- Links a thumb tab, two return springs and a steel jaw in a cabinet catch. 2,000 a year.
- From the lock's axis: the jaw's boss is 19 wide and 17 long, centred 1 mm forward, and 3.2 high. The slide has to move it 11 mm forwards.
- It runs in a way 39.6 wide, 3.5 deep, from 18 behind the axis to 18 in front. The way's ends are the stops. Both are open in the middle: 24.6 wide in front, where the yoke may pass through, and 18.6 wide behind, for a tongue to the tab. Above the tongue the roof is cut right through, as far as 13.5 behind the axis, so that a bend has room at full travel. Grooves in the way's floor and roof make room for the springs.
- Springs, 4.8 mm inside, lie at ±16 and push from the front end; fitted length 27. They must not buckle or wander.
- The tab sits 33 behind the axis, its middle about 19 above the slide's underside, and is pushed forwards. Two 2.9 mm studs, 7 apart and 18 above the underside, are heat-staked to hold it.
- The lock's 14 mm head passes up through the middle, also at full travel.
- Forces: springs of up to 18 N and the finger that works against them. The cabinet's weight goes elsewhere.
- Wet and gritty.

With only finger and spring forces to carry, a sheet part is enough: S235, 3.04 mm thick, laser cut, bent once and zinc plated.

The plate is a yoke that fits round the jaw's boss with 0.3 mm of total play. Its opening continues to the rear as a 15 mm wide slot, so the lock's head still has room when the slide is forward.

Two spigots, 3 mm wide, run inside the springs and keep them straight. Their tips stand 7 mm in front of the axis, so they meet the way's end after exactly 11 mm and form the stop. No extra part is needed.

At the rear a 17 mm tongue turns up to 24.5 mm, with an inside radius of 4.6, which is gentle for this sheet. Two 3.5 mm holes take the tab's studs. The plate is 39 wide, with 0.3 mm clear each side, which is enough to run with grease and some dirt.

CAD program (CadQuery, mm):

```python
"""Catch slide. A yoke round the jaw's boss, whose tongue turns up to carry the thumb tab. It bears only the finger and the springs."""

import cadquery as cq

SIDES = (-1, 1)
STANDING = (True, False, False)
EDGE = 1
ENTRY_HOLE = 14.5  # the hole for the lock's 14 mm head; half of it rounds the end of the slot
TRAVEL = 11
SEAT_D = 15
BOSS_Y = 1
BOSS_W = 19
BOSS_L = 17
SLIDE_T, TONGUE_W, TONGUE_Y, TONGUE_H, BEND_R = 3.04, 17, -33, 24.5, 4.6
SLIDE_W = 39
SLIDE_R = 3
YOKE_W = 24
YOKE_PLAY = 0.3
SPIGOT_W = 3
ROOT_R = 0.5
WAY_L = 36
SPRING_X = 16
SPRING_FITTED = 27
STUD_HOLE = 3.5
STUDS = [(s * 3.5, 18) for s in SIDES]
SPRING_Y = WAY_L / 2 - SPRING_FITTED

back, tip = -WAY_L / 2, WAY_L / 2 - TRAVEL
inner = TONGUE_Y + SLIDE_T
bend = BEND_R + SLIDE_T

yoke = (
    cq.Workplane(origin=(0, back, 0))
    .box(YOKE_W, YOKE_W / 2 - back, SLIDE_T, centered=STANDING)
    .edges("|Z and >Y").fillet(SLIDE_R)
)
bar = (
    cq.Workplane(origin=(0, back, 0))
    .box(SLIDE_W, SPRING_Y - back, SLIDE_T, centered=STANDING)
    .edges("|Z and <Y").fillet(SLIDE_R)
)

# Two spigots carry the springs, and their tips end the travel.
spigots = (
    cq.Workplane(origin=(0, SPRING_Y, 0))
    .pushPoints([(s * SPRING_X, 0) for s in SIDES])
    .box(SPIGOT_W, tip - SPRING_Y, SLIDE_T, centered=STANDING)
    .edges("|Z and >Y").fillet(EDGE)
)

tongue = (
    cq.Workplane("YZ")
    .moveTo(back, 0)
    .lineTo(TONGUE_Y + bend, 0)
    .tangentArcPoint((TONGUE_Y, bend), relative=False)
    .lineTo(TONGUE_Y, TONGUE_H)
    .lineTo(inner, TONGUE_H)
    .lineTo(inner, bend)
    .tangentArcPoint((TONGUE_Y + bend, SLIDE_T), relative=False)
    .lineTo(back, SLIDE_T)
    .close()
    .extrude(TONGUE_W / 2, both=True)
    .edges("|Y and >Z").fillet(EDGE)
)

slot_end = -TRAVEL - SEAT_D / 2
slot = (
    cq.Workplane(origin=(0, slot_end, 0))
    .box(SEAT_D, BOSS_Y - slot_end, SLIDE_T, centered=STANDING)
    .edges("|Z and <Y").fillet(ENTRY_HOLE / 2)
)
yoke_opening = (
    cq.Workplane(origin=(0, BOSS_Y, 0))
    .rect(BOSS_W + YOKE_PLAY, BOSS_L + YOKE_PLAY)
    .extrude(SLIDE_T)
    .edges("|Z").fillet(EDGE)
    .union(slot)
)

stud_holes = (
    cq.Workplane("XZ", origin=(0, TONGUE_Y, 0))
    .pushPoints(STUDS)
    .circle(STUD_HOLE / 2)
    .extrude(-SLIDE_T)
)

roots = cq.selectors.BoxSelector(
    (-YOKE_W / 2 - ROOT_R, back - ROOT_R, 0),
    (YOKE_W / 2 + ROOT_R, SPRING_Y + ROOT_R, SLIDE_T),
)
slide = (
    yoke.union(bar)
    .union(spigots)
    .union(tongue)
    .edges("|Z").edges(roots).fillet(ROOT_R)
    .cut(yoke_opening)
    .cut(stud_holes)
)

result = slide
```
